A petrol tank of 1.52 mm steel sheet, on a mower that works on 30° banks, needs a neck for a bought screw cap. The cap has an M48 × 2 thread 14 mm deep, seals on the neck's end and is 62 mm across, and the tank's flat top has a 43 mm hole for filling. The hood's underside is 84 mm above the tank, and the cap stands 8 mm higher than the neck. The joint to the tank must stay petrol-tight under engine vibration; 500 a year.

Thin sheet can't hold a 48 mm thread, so the neck is a turned ring welded on top. I start from steel tube, 50.8 mm outside and 41.3 mm bore, which needs no boring and little turning. S235 welds well to the tank's sheet.

The lowest 10 mm keep the full 50.8 mm, a thick foot for the weld round the hole. Above it a 4 mm relief, 45 mm in diameter, gives the threading tool its run-out and leaves 1.9 mm of wall. The M48 × 2 thread fills the rest, up to 28 mm, with a chamfer to start the cap.

The cap's lower edge therefore stays 14 mm above the tank, clear of the weld and with room for fingers. With the cap on, the top is 36 mm above the tank, far below the hood. The thread is masked when the tank is powder-coated.

The model, in build123d:

```python
"""Filler neck. Threaded M48 x 2 for the cap."""

from build123d import *

NECK_D = 48
NECK_TUBE = (50.8, 41.275)
NECK_RELIEF = (10, 14)


def normal(facet):
    return sum((a.cross(b) for a, b in zip(facet, facet[1:] + facet[:1])), Vector()).normalized()


def outline(points, radius=0):
    """A flat shape through the points, its corners rounded."""
    points = [Vector(*p) for p in points]
    with BuildSketch() as shape:
        Polygon(*(points if normal(points).Z > 0 else points[::-1]), align=None)
        if radius:
            fillet(shape.vertices(), radius)
    return shape.sketch


def turned(profile):
    """A round body about z from its half section, as (diameter, z)."""
    with BuildPart() as body:
        with BuildSketch(Plane.XZ):
            add(outline([(d / 2, z) for d, z in profile]))
        revolve(axis=Axis.Z)
    return body.part


(outside, bore), (low, high) = NECK_TUBE, NECK_RELIEF
with BuildPart() as neck:
    add(turned([(bore, 0), (outside, 0), (outside, low), (NECK_D - 3, low), (NECK_D - 3, high), (NECK_D, high), (NECK_D, 26.5), (NECK_D - 3, 28), (bore, 28)]))

result = neck.part
```
